- Top of a drone's removable camera unit (350 g): it slides onto a rail from the front and closes the housing below.
- Datum: pan axis; z = 0 at the housing's upper rim; y rearward.
- Rail: plate 34.6 wide, from z 3.0 to 4.8, on a web 28 wide with 0.7 mm root radii. Shoulders at y +21 are the stop. The belly is at z 10.5.
- Rail catch: a sprung barb 13.8 wide, down to z 1.1, rear face at y −27.
- Six spring pins, y +24, need 0.5 mm of press on a bought pad block 15 x 6. Their free tips reach z 0.1.
- Housing mouth: 49.4 x 65.4, with 12.8 mm round lobes at (±27.5, ±24). Screws 1.7 mm at (±18.5, ±27.3), on posts at z −3.
- Circuit board below, top face at z −3; 1.7 mm screws at (−10, −15), (10, 15).
- 10 N at 3 g. 20,000 a year.

The claws carry the whole camera, so this lid is moulded in PA6-GF30.

It is a 1.5 mm plate that drops into the housing's mouth with 0.15 mm of play, and 0.6 mm at the rear edge, where the gate's stub stands; wells at the corners reach down to the posts. Four claws, each 14 mm long, hook over the rail with their undersides at z 4.8, level with its upper face. Two runners stand under it, up to z 2.8. That leaves 0.2 mm of play, all of it under the rail, and sloped runner ends help the rail in. The claws start at x 14.7 to clear the web's rounded root. Windows through the plate under each claw let the mould's core form the hooks, so no slides are needed.

A ridge 2.2 mm high has its upright face at y −26.9, just behind the barb, and a slope behind it lifts the barb as the shoe slides home.

The pads stand 0.6 mm proud, 0.5 mm over the pins' free tips. The camera hangs on the claws, so there is no play over the rail: 0.1 mm there would let the shoe sink as far, and leave 0.4 mm of press where the pins need 0.5 mm. As it is, the hanging shoe gives the full 0.5 mm. A ramp behind the pads lifts the pins gently. Two bosses hold the board.

The model, in CadQuery:

```python
"""Gimbal shoe, built on the brief's datum.

RAIL_Z, UPPER_Z and CONTROL_Z are heights in the whole drone, 158 more than the brief's z; PAN_Y and TAB_BARB are 42 less than the brief's y.
"""

import math
import cadquery as cq

DRAFT = 0.8  # on moulded walls, degrees
SHUT = 3.5  # on faces where the halves of a mould shut on each other, degrees
SMALL_PILOT, SMALL_CLEAR = 1.4, 1.9  # holes for 1.7 thread-forming screws
ROOT_R = 0.7
PAN_Y = -42
RAIL_Z = 161
RAIL_T = 1.8
RAIL_HALF = 17.3
RAIL_WEB = 14
TAB_BARB = -69
CONTACT_Y, CONTACT_SIZE = 24, (15, 6)  # behind the pan axis
PAD_H, PAD_RAMP = 0.6, 4  # the pads stand over the shoe, 0.5 over the pins' free tips; a ramp behind them lifts the pins
CLAW_Y, CLAW_LENGTH = 14, 14
RUNNER_X, RUNNER_END, SLIDE_PLAY = (11.9, 13.7), 28, 0.2  # the claws hang on the rail, so all the play is between it and the runners
PLATE_H, PLATE_FLOOR, PLATE_WALL, PLATE_BODY, LOBE_R = 9, 1.5, 1.3, (52, 68), 7.7
UPPER_Z = 149
DAMPER_AT = (27.5, 24)
LID_SCREW = (18.5, 27.3)
CONTROL_SCREWS = [(-10, -15), (10, 15)]
CONTROL_Z = 154
CONTROL_BOSS = 1.5  # over the shoe, round the tips of that board's screws
LID_PLAY, GATE_ROOM = 0.15, 0.6  # round a lid, and at its rear edge, where the gate's stub stands


def tan(a):
    return math.tan(math.radians(a))


def corners(x, y):
    return [(sx * x, sy * y) for sx in (1, -1) for sy in (1, -1)]


def mirrored(half):
    """A whole outline from its right half."""
    return [*half, *[(-x, y) for x, y in reversed(half) if x]]


def prism(x0, x1, y0, y1, z0, z1, draft):
    """A rectangle drawn at height z0 and carried to z1; a positive draft narrows it on the way."""
    width, length = abs(x1 - x0), abs(y1 - y0)
    less = 2 * abs(z1 - z0) * tan(draft)
    return (
        cq.Workplane("XY", origin=((x0 + x1) / 2, (y0 + y1) / 2, z0))
        .rect(width, length)
        .workplane(offset=z1 - z0)
        .rect(width - less, length - less)
        .loft(ruled=True)
    )


def pegs(spots, d, z0, z1):
    """Round bosses, d across at height z0 and wider by the draft at z1."""
    cone = cq.Solid.makeCone(d / 2, d / 2 + (z1 - z0) * tan(DRAFT), z1 - z0)
    return (
        cq.Workplane("XY", origin=(0, 0, z0))
        .pushPoints(spots)
        .eachpoint(lambda loc: cone.moved(loc), True)
    )


SHOE_TOP = UPPER_Z + PLATE_H
LID_SEAT = PLATE_H - 3  # where the lids' screw wells bear
LID_GATE_Y = PLATE_BODY[1] / 2 - PLATE_WALL - GATE_ROOM
CLAW_IN = RAIL_WEB + ROOT_R  # the claws clear the rounded root of the rail's web
CLAW_LOW, RUNNER_H = RAIL_Z + RAIL_T - SHOE_TOP, RAIL_Z - SLIDE_PLAY - SHOE_TOP


def plate_lid():
    """The housing's lid, with its outer face at z = 0 and the housing below."""
    less = PLATE_WALL + LID_PLAY
    lobe_r = LOBE_R - less

    def beside_lobe(edge):
        c = edge.Center()
        return abs(math.dist((abs(c.x), abs(c.y)), DAMPER_AT) - lobe_r) < 0.01 and abs(c.x) < DAMPER_AT[0]

    return (
        cq.Workplane("XY")
        .rect(PLATE_BODY[0] - 2 * less, PLATE_BODY[1] - 2 * less)
        .extrude(-PLATE_FLOOR)
        .edges("|Z")
        .fillet(12 - less)
        .pushPoints(corners(*DAMPER_AT))
        .circle(lobe_r)
        .extrude(-PLATE_FLOOR)
        .edges("|Z")
        .filter(beside_lobe)
        .fillet(3 + less)
        .cut(cq.Workplane("XY").box(80, 10, 10).translate((0, LID_GATE_Y + 5, 0)))
        .union(pegs(corners(*LID_SCREW), 6, LID_SEAT - PLATE_H, -1))
        .pushPoints(corners(*LID_SCREW))
        .cboreHole(SMALL_CLEAR, 3.6, 1.7)
    )


def claw_windows():
    between_claws = prism(-RAIL_HALF - 0.15, RAIL_HALF + 0.15, -30, 30, CLAW_LOW, -PLATE_FLOOR, -0.55)
    return [
        prism(s * (CLAW_IN - 0.1), s * (RAIL_HALF + 1), y - CLAW_LENGTH / 2 - 0.1, y + CLAW_LENGTH / 2 + 0.1,
              CLAW_LOW, -PLATE_FLOOR, -SHUT).intersect(between_claws)
        for s in (1, -1) for y in (-CLAW_Y, CLAW_Y)
    ]


def make_gimbal_shoe():
    ridge, seat, pads = TAB_BARB + 0.1 - PAN_Y, CONTROL_Z + 1 - SHOE_TOP, CONTACT_Y + CONTACT_SIZE[1] / 2
    shoe = plate_lid()

    for s in (1, -1):
        for y in (-CLAW_Y, CLAW_Y):
            shoe = shoe.union(prism(s * CLAW_IN, s * (RAIL_HALF + 2.2), y - CLAW_LENGTH / 2, y + CLAW_LENGTH / 2,
                                    0, CLAW_LOW + 1.8, 0.55))
    shoe = shoe.union(
        cq.Workplane("XY")
        .pushPoints([(s * (CLAW_IN + RAIL_HALF + 2) / 2, 0) for s in (1, -1)])
        .rect(RAIL_HALF + 2 - CLAW_IN, 2 * (CLAW_Y - CLAW_LENGTH / 2 + 1))
        .extrude(1.2)
    )

    runner = (
        cq.Workplane("YZ")
        .workplane(offset=RUNNER_X[0])
        .polyline(mirrored([(RUNNER_END, 0), (RUNNER_END - 0.2, RUNNER_H - 1.2), (RUNNER_END - 4, RUNNER_H)]))  # with a lead-in at each end
        .close()
        .extrude(RUNNER_X[1] - RUNNER_X[0])
    )
    shoe = shoe.union(runner).union(runner.mirror("YZ"))

    # the rail's barb drops in front of this ridge
    shoe = shoe.union(
        cq.Workplane("YZ")
        .polyline([(ridge, 0), (ridge, 2.2), (ridge + 0.8, 2.2), (ridge + 4, 0)])
        .close()
        .extrude(8.5, both=True)
    )
    shoe = shoe.union(
        cq.Workplane("YZ")
        .polyline([(pads, 0), (pads, PAD_H), (pads + 0.5, PAD_H), (pads + PAD_RAMP, 0)])
        .close()
        .extrude(CONTACT_SIZE[0] / 2, both=True)
    )

    shoe = shoe.union(pegs(CONTROL_SCREWS, 4, seat, -1))
    shoe = shoe.union(cq.Workplane("XY").pushPoints(CONTROL_SCREWS).circle(2).extrude(CONTROL_BOSS))

    for window in claw_windows():
        shoe = shoe.cut(window)
    contact_window = cq.Workplane("XY").box(CONTACT_SIZE[0] + 0.1, CONTACT_SIZE[1] + 0.1, 6).translate((0, CONTACT_Y, 0))
    pilots = (
        cq.Workplane("XY", origin=(0, 0, seat))
        .pushPoints(CONTROL_SCREWS)
        .circle(SMALL_PILOT / 2)
        .extrude(CONTROL_BOSS - seat)
    )
    return shoe.cut(contact_window).cut(pilots)


result = make_gimbal_shoe()
```
